In a chess robot's arm, this pinion raises the forearm by driving a sector, 15 teeth of an 80-tooth wheel of module 0.6, with 20° pressure angle and 3 mm face width, whose axis lies 29.4 mm from the pinion's own. It sits on a tolerance ring of 5 mm outside diameter and 4 mm length, which slips at 0.2 N m when somebody pushes the claw, so that is the most it ever carries. The gears run indoors at low speed and reverse at every move; one pinion goes into each of 20,000 robots a year.

The centre distance fixes the tooth count: 2 x 29.4 / 0.6 - 80 = 18. That is just above the 17 teeth at which a 20° pinion starts to be undercut, so the roots stay full.

When the ring slips, the teeth carry 0.2 / 0.0054 = 37 N. Below the base circle the flanks run straight down to a root 0.9 mm thick, about 1.25 mm under the load when that acts at the tip. Over the sector's 3 mm face that bends the root with about 6 x 37 x 1.25 / (3 x 0.9²) = 114 MPa, which sintered steel bears. But a tooth that is bent both ways cracks from a sharp root corner, so I give each corner a fillet of 0.15 mm. It holds the peak there to about 1.3 x 114 = 150 MPa, which comes only when the ring slips. It ends 0.14 mm up the flank, so it stays within the 0.15 mm of clearance under the sector's tips.

I make the pinion 4 mm wide, as long as its ring, so the sector may sit 0.5 mm off to either side and still mesh over its whole face. The bore is 4.95 mm, 0.05 mm tight on the ring, and leaves about 2.2 mm of metal under the teeth.

Pressing and sintering gives teeth and bore in one step, with no cutting. The teeth are thinned by 0.06 mm for backlash.

The part in build123d (millimetres):

```python
"""Lift pinion. It sits on a tolerance ring, which slips before a hand on the claw can strip the gearbox"""

import math
from build123d import *

TIGHT_PLASTIC = 0.05
MODULE, LIFT_TEETH, MESH = 0.6, (18, 80), 158
PINION_T = 4
ROOT_FILLET = 0.15  # the teeth are bent both ways, and would crack from sharp corners
TOLERANCE_RING = (5, 4)  # the tolerance ring between the pinion and the motor's sleeve


def polar(r, angle, at=(0, 0)):
    return at[0] + r * math.cos(math.radians(angle)), at[1] + r * math.sin(math.radians(angle))


def tooth_edges(teeth, angles, backlash=0.06):
    """Involute teeth at these angles, with the root lands between them."""
    pitch = MODULE * teeth / 2
    base, root, tip = pitch * math.cos(math.radians(20)), pitch - 1.25 * MODULE, pitch + MODULE
    involute = lambda r: math.sqrt((r / base) ** 2 - 1) - math.acos(base / r) if r > base else 0
    half = lambda r: math.degrees((math.pi * MODULE / 2 - backlash) / (2 * pitch) + involute(pitch) - involute(r))
    radii = [root + (tip - root) * k / 5 for k in range(6)]
    flanks = [[polar(r, a + side * half(r)) for r in radii[::-side]] for a in angles for side in (-1, 1)]
    edges = [Edge.make_spline(flanks[0])]
    for last, flank in zip(flanks, flanks[1:]):
        edges += [Edge.make_line(last[-1], flank[0]), Edge.make_spline(flank)]
    return edges


teeth = LIFT_TEETH[0]
edges = tooth_edges(teeth, [MESH + 180 + 360 * k / teeth for k in range(teeth)])
with BuildPart() as pinion:
    with BuildSketch():
        add(Face(Wire(edges + [Edge.make_line(edges[-1] @ 1, edges[0] @ 0)])))
        Circle((TOLERANCE_RING[0] - TIGHT_PLASTIC) / 2, mode=Mode.SUBTRACT)
    extrude(amount=PINION_T, dir=(0, 0, 1))
    # The teeth's upright edges between the bore and the pitch circle are the root's corners
    corners = [e for e in pinion.edges().filter_by(Axis.Z) if TOLERANCE_RING[0] / 2 < math.hypot(e.center().X, e.center().Y) < MODULE * teeth / 2]
    fillet(corners, ROOT_FILLET)

result = pinion.part
```
